- Top plate of a rover's axle. Two sloping legs hang from it, and it hangs in turn from a force sensor's plate.
- Datum: the sensor's axis, x outward to the axle, y sideways.
- Above: four spacers, 15.9 mm across and 14 mm high, with M5 screws at x = ±50, y = ±50.
- Below, legs: flat tabs at x = 30 to 60, reaching from y = 40 out to the leg's bend at 76, both sides. The M5 screws at x = 50 pass through them; each has an M4 bolt too, at x = 38, y = 60.
- Below, braces: 20 mm wide lugs under the M5 screws at x = −50.
- Load: 135 N up on one wheel, 305 mm from the middle.
- Dry soil and dust; 6 a year.

The plate joins four screw points to two legs and two braces, all flat against it, so a flat plate does the job. I cut it by laser from 4.76 mm 6061-T6.

The heavy wheel bends it with 135 × 255 = 34,400 N mm at the spacers. Across the full 120 mm, less two 5.5 mm holes, that is 34,400 / (109 × 4.76² / 6) = 84 MPa. The leg sits near one edge, so the true peak is higher; the alloy's yield, about three times that figure, covers it.

In x the plate ends at ±60, flush with the legs and the lugs. In y it runs to ±85, which is 9 mm past the legs' bends, so the whole tab is backed.

The two M4 holes are 4.5 mm, narrower than the plate is thick, and are drilled after cutting. The corners are rounded to 4 mm.

The part in FreeCAD (millimetres):

```python
"""Arch plate."""

import FreeCAD as App
import Part
from FreeCAD import Vector

T_PLATE = 4.76
CLEAR = {1.6: 1.8, 2: 2.2, 2.5: 2.9, 3: 3.4, 4: 4.5, 5: 5.5, 6: 6.6}
ARCH_L = 120
ARCH_W = 170
SPACER_AT = 50
LEG_BOLT = (38, 60)


def square_of(half, x=0):
    return [(x + a, b) for a in (-half, half) for b in (-half, half)]


def holes(spots, d, depth):
    return [Part.makeCylinder(d / 2, depth, Vector(x, y, 0)) for x, y in spots]


plate = Part.makeBox(ARCH_L, ARCH_W, T_PLATE, Vector(-ARCH_L / 2, -ARCH_W / 2, 0))
corners = [
    e
    for e in plate.Edges
    if abs(e.Vertexes[0].Z - e.Vertexes[-1].Z) > T_PLATE / 2
]
plate = plate.makeFillet(4, corners)
plate = plate.cut(holes(square_of(SPACER_AT), CLEAR[5], T_PLATE))
plate = plate.cut(holes([(LEG_BOLT[0], s * LEG_BOLT[1]) for s in (1, -1)], CLEAR[4], T_PLATE))

result = plate.removeSplitter()
Part.show(result)
```
